When a grease pail is empty, the user pulls out the follower, a sheet-metal plate that floated on the grease, by a hinged wire bail. Two of these parts hold the bail's ends.

- Follower: two 1 mm discs, one on the other, with a 4.3 mm hole through both. The part also holds the discs together here.
- Room below: the discs' underside is 4 mm above the pail's floor, and nothing may touch the floor.
- Bail: 3.5 mm spring wire, its straight end lying parallel to the discs. It swings from 4° below level to 58° above; its far side is 50 mm from the hinge and must not strike the discs.
- Load: a hand's pull on the bail, shared by the two parts.
- Surroundings: grease, rain and dust.
- Two per pump, so 4,000 a year.

Each eye is a hinge for the wire and a bolt for the discs, so I make it as a ball with a threaded stud. It is turned from free-cutting steel, drilled across and zinc-plated.

The ball is 11 mm across and has a 3.8 mm hole, which lets the 3.5 mm wire turn freely and leaves 3.6 mm of steel around it. The hole's axis is 5.5 mm above the discs. At 4° below level, the bail's far side drops by 50 × sin 4° = 3.5 mm, and the wire still clears the sheet by about 0.25 mm.

A ball alone would bear only on the edge of the disc's hole. An 8 mm foot under it gives a flat seat that covers the 4.3 mm hole.

The M4 stud is 5.8 mm long. It passes 2 mm of sheet and fills a 3.2 mm nut, yet ends 0.2 mm above the pail's floor.

The part in build123d (millimetres):

```python
"""Bail eye."""

from build123d import *

EDGE = 0.5  # edge break
M4 = 4
EYE_D = 11
EYE_H = 5.5
EYE_FOOT = 8
EYE_HOLE = 3.8
EYE_STUD = 5.8
SUB = Mode.SUBTRACT


def barrel(d, z0, z1, mode=Mode.ADD):
    with Locations((0, 0, (z0 + z1) / 2)):
        Cylinder(d / 2, z1 - z0, mode=mode)


def cross_hole(d, start, way, depth):
    with Locations(Plane(start, z_dir=way)):
        Cylinder(d / 2, depth, align=(Align.CENTER, Align.CENTER, Align.MIN), mode=SUB)


def rims(part, *places):
    """The round edges at these (diameter, z)."""
    return [e for e in part.edges().filter_by(GeomType.CIRCLE) for d, z in places if abs(e.radius - d / 2) + abs(e.arc_center.Z - z) < 1e-4]


with BuildPart() as eye:
    with Locations((0, 0, EYE_H)):
        Sphere(EYE_D / 2, rotation=(0, 0, 90))
    barrel(EYE_FOOT, 0, EYE_H)
    barrel(M4, -EYE_STUD, 0)
    chamfer(rims(eye, (M4, -EYE_STUD)), EDGE)
    cross_hole(EYE_HOLE, (-EYE_D, 0, EYE_H), (1, 0, 0), 2 * EYE_D)

result = eye.part
```
